A servo motor's stator is built from separate steel teeth, each wound with 0.57 mm wire. This part keeps one side of a coil away from the iron and from the next coil.

Measured from the tooth's centreline and the motor's axis:
- tooth flank 2.15 mm from the centreline; slot from 17.2 to 24.2 mm along the tooth, with 0.5 mm radii at the yoke
- the slot's middle plane, shared with the next tooth, runs through the axis at 15° to the centreline
- the coil reaches 3.97 mm from the centreline between 17.5 and 18.8 mm, and 5.47 mm beyond 21.5 mm
- stack 48 mm long, with a recess 2 mm deep in the insulator at each end

It goes in before winding and must leave the slot open for the wire. Afterwards no iron may be bare to the coil, and neighbouring coils need two layers between them. The winding reaches 130 °C. Quantity: 1.2 million a year.

The slot has to be open for winding and closed afterwards, so I use a polyester film that can fold. It is 0.25 mm thick, drawn hot into a channel and trimmed; its flaps are folded down over the finished coil.

At 21.5 mm the coil comes within 0.28 mm of the slot's middle plane. One film and a 0.02 mm gap just fit there, so only one flap can cover the deep part of the coil. That long flap starts at the yoke and runs the full 7 mm to the tooth's shoe. The short flap starts at the shoe and tucks 1.6 mm under it, where the coil is thinner and two films have room. The next tooth's liner supplies the second layer between coils.

The liner is 51.8 mm long, so it laps 1.9 mm into each 2 mm recess and leaves no straight path to the stack's end. Its outer corners have 0.5 mm radii to match the yoke's.

The model, in CadQuery:

```python
"""Slot liner. It goes in as an open channel, and is folded shut over the wound coil, one flap over the other:
no iron is bare in the slot, and two films lie between the phases."""

from math import cos, radians, tan
import cadquery as cq

TEETH = 12
STACK = 48
TOOTH_W = 4.3
SHOE_X = 17.2
YOKE_X = 24.2
LINER_T = 0.25
LINER_LAP = 1.9
FLAP_LAP, FLAP_GAP = 1.6, 0.02


def lean(height, angle):
    """How far a line at that angle moves sideways over that height; here it gives the slot's middle plane."""
    return height * tan(radians(angle))


def near(item, points, reach=0.3):
    """Whether the upright edge lies at one of these points of the profile."""
    c = item.Center()
    return any(abs(c.x - x) < reach and abs(c.y - y) < reach for x, y in points)


def liner_corners(depth=0):
    """The film's face, or a line so deep in it: from the tip of the short flap, round the coil's side, to the tip of the long one."""
    half, shoe, yoke, floor = 180 / TEETH, SHOE_X + depth, YOKE_X - depth, TOOTH_W / 2 + depth

    def flap(x, gap):
        return x, lean(x, half) - (gap + depth) / cos(radians(half))

    under = LINER_T + 2 * FLAP_GAP
    return [flap(SHOE_X + FLAP_LAP, under), flap(shoe, under), (shoe, floor), (yoke, floor), flap(yoke, FLAP_GAP), flap(SHOE_X, FLAP_GAP)]


outer, inner = liner_corners(), liner_corners(LINER_T)
result = (
    cq.Workplane("XY")
    .polyline([*outer, *reversed(inner)])
    .close()
    .extrude(STACK / 2 + LINER_LAP, both=True)
    .edges("|Z")
    .filter(lambda e: near(e, outer[1:-1], 0.01))
    .fillet(2 * LINER_T)
    .edges("|Z")
    .filter(lambda e: near(e, inner[1:-1], 0.01))
    .fillet(LINER_T)
)
```
